Under a quadcopter's deck, this part stiffens the place where the GNSS mast stands, so that the mast's sway stays above the 58 Hz of the rotors in hover. From the mast's axis, the 2.5 mm deck has a tongue 42 mm wide from 13 mm ahead to 8 mm behind, narrowing to 20 mm at 19 mm behind, and a cross strip from 13 to 33 mm ahead; 6 mm posts stand 64 mm to each side, 22 mm ahead. The mast's four M3 screws come through 14.5 mm ahead, behind and to each side, with nuts below, and its cable passes through a 6 mm hole on the axis. It is a dry-weather aircraft, and 60 are built a year.

Bending stiffness grows with the cube of thickness, so a second 2.5 mm layer bonded to the deck makes it eight times as stiff there. Thickening the whole deck for this would waste mass.

The part is routed from 7075-T6 sheet as a T. Its bar, 118 x 13 mm, lies under the cross strip and spreads the mast's rocking towards both posts, stopping 2 mm short of them. The stem is 38 mm wide, 2 mm inside the tongue's edge on each side, and narrows with it to end 20 mm behind the axis.

All four 3.4 mm screw holes fall inside the outline with room for their nuts, so the screws clamp the layers as well. The cable's hole is 6 mm. Corners have a 3.2 mm radius, which a 6 mm cutter can follow.

The part in build123d (millimetres):

```python
"""Mast doubler."""

import math
from build123d import *

CLEAR = {2.5: 2.9, 3: 3.4, 4: 4.5, 5: 5.5}  # clearance holes
PLATE_T = 2.5
WINDOW_R = 4
CUTTER_R = 3.2  # inside corners
LEAD_HOLE = 6
FOOT_SCREW_R = 14.5
DOUBLER = [(59, -26), (59, -13), (19, -13), (19, 7), (6, 20)]  # about the mast; bonded under nose and tongue, it lifts the mast's sway above hover speed


def both_sides(half):
    """A whole outline from its right half."""
    return [*half, *((-x, y) for x, y in reversed(half))]


def circle_of(radius, count, start=0):
    return [(radius * math.cos(a), radius * math.sin(a)) for a in (math.radians(start + 360 * k / count) for k in range(count))]


FOOT_SCREWS = circle_of(FOOT_SCREW_R, 4)
DOUBLER_HOLES = {CLEAR[3]: FOOT_SCREWS, LEAD_HOLE: [(0, 0)]}


def window(corners, radius=WINDOW_R):
    with BuildSketch() as opening:
        with BuildLine():
            FilletPolyline(*corners, radius=radius, close=True)
        make_face()
    return opening.sketch


outline = window(both_sides(DOUBLER), CUTTER_R)
with BuildPart() as plate:
    extrude(outline, PLATE_T, dir=(0, 0, 1))
    for d, places in DOUBLER_HOLES.items():
        with Locations(*places):
            Hole(d / 2)

result = plate.part
```
